Three of these hold a load deck above the body of an indoor robot, so we need 450 a year.

Datum: the body's top surface, z up. The deck's seat is at z 103. Below z 0 a hole, 9 mm at the surface, goes through 4.5 mm of steel to a fixed M8 nut 6.5 mm high. Above the seat lie 4.5 mm of steel and an M6 x 16 screw from the top.

A channel under the deck surrounds the upper end. Its floor is at z 76 and has a 19 mm hole, which the part must pass; inside, it is 37 mm wide.

Worst loads are 590 N down, 590 N up, and 30 N sideways at the deck when braking. The part is in plain view, gets wiped with disinfectant, and must be tightened with hand tools before the deck goes on.

Visible, wiped with disinfectant and simple in shape: I turn it from 16 mm bright stainless bar, grade 303 because it cuts freely, and leave it uncoated. The bar passes the 19 mm hole with 1.5 mm all round.

An M8 stud, 14 mm long, goes through the 4.5 mm of steel and right through the nut. A 2.5 mm relief, 6.2 across, lets the shoulder seat fully; there 590 N of pull gives 590 / 30 = 20 MPa. The shoulder overlaps the 9 mm hole by 3.2 mm all round.

Sideways, 30 N at 103 mm bends the bar with 3.1 N m, or 8 MPa.

The top has an M6 thread 16 mm deep, of which the screw uses 11.5. Two spanner flats, 14 across and 14 long, are milled at the upper end. Once the deck is on, the channel hides them.

The model, in CadQuery:

```python
"""Post."""

import cadquery as cq

PITCH = {3: 0.5, 4: 0.7, 6: 1, 8: 1.25, 12: 1.75}  # ISO 261 coarse
TAP_RUN_OUT = 3  # pitches of drilled hole below a thread
SIDES = (-1, 1)  # near, far
POST_D = 16
POST_L = 103
POST_STUD, POST_RELIEF_D, POST_RELIEF, POST_TAP = 14, 6.2, 2.5, 16  # M8 below, M6 above
POST_FLATS, POST_FLAT_L = 14, 14  # spanner flats inside the deck's channel
LEAD_IN = 0.5  # chamfer at the upper end


def tapped_hole(body, d, depth):
    """Cut a blind thread's hole at the workplane's origin."""
    core, drilled = d - PITCH[d], depth + TAP_RUN_OUT * PITCH[d]
    return body.cboreHole(core, d, depth, depth=drilled)


stud = (
    cq.Workplane("XY", origin=(0, 0, -POST_STUD))
    .circle(8 / 2)
    .extrude(POST_STUD - POST_RELIEF)
    .faces("<Z").edges().chamfer(1)
)
relief = cq.Workplane("XY", origin=(0, 0, -POST_RELIEF)).circle(POST_RELIEF_D / 2).extrude(POST_RELIEF)

post = (
    cq.Workplane("XY")
    .circle(POST_D / 2)
    .extrude(POST_L)
    .faces("<Z").edges().chamfer(0.3)
    .faces(">Z").edges().chamfer(LEAD_IN)
    .union(relief)
    .union(stud)
)
post = tapped_hole(post.faces(">Z").workplane(origin=(0, 0, POST_L)), 6, POST_TAP)

flats = (
    cq.Workplane("XY", origin=(0, 0, POST_L - POST_FLAT_L / 2))
    .pushPoints([(0, s * (POST_FLATS + POST_D) / 2) for s in SIDES])
    .box(POST_D, POST_D, POST_FLAT_L)
)
post = post.cut(flats)

result = post
```
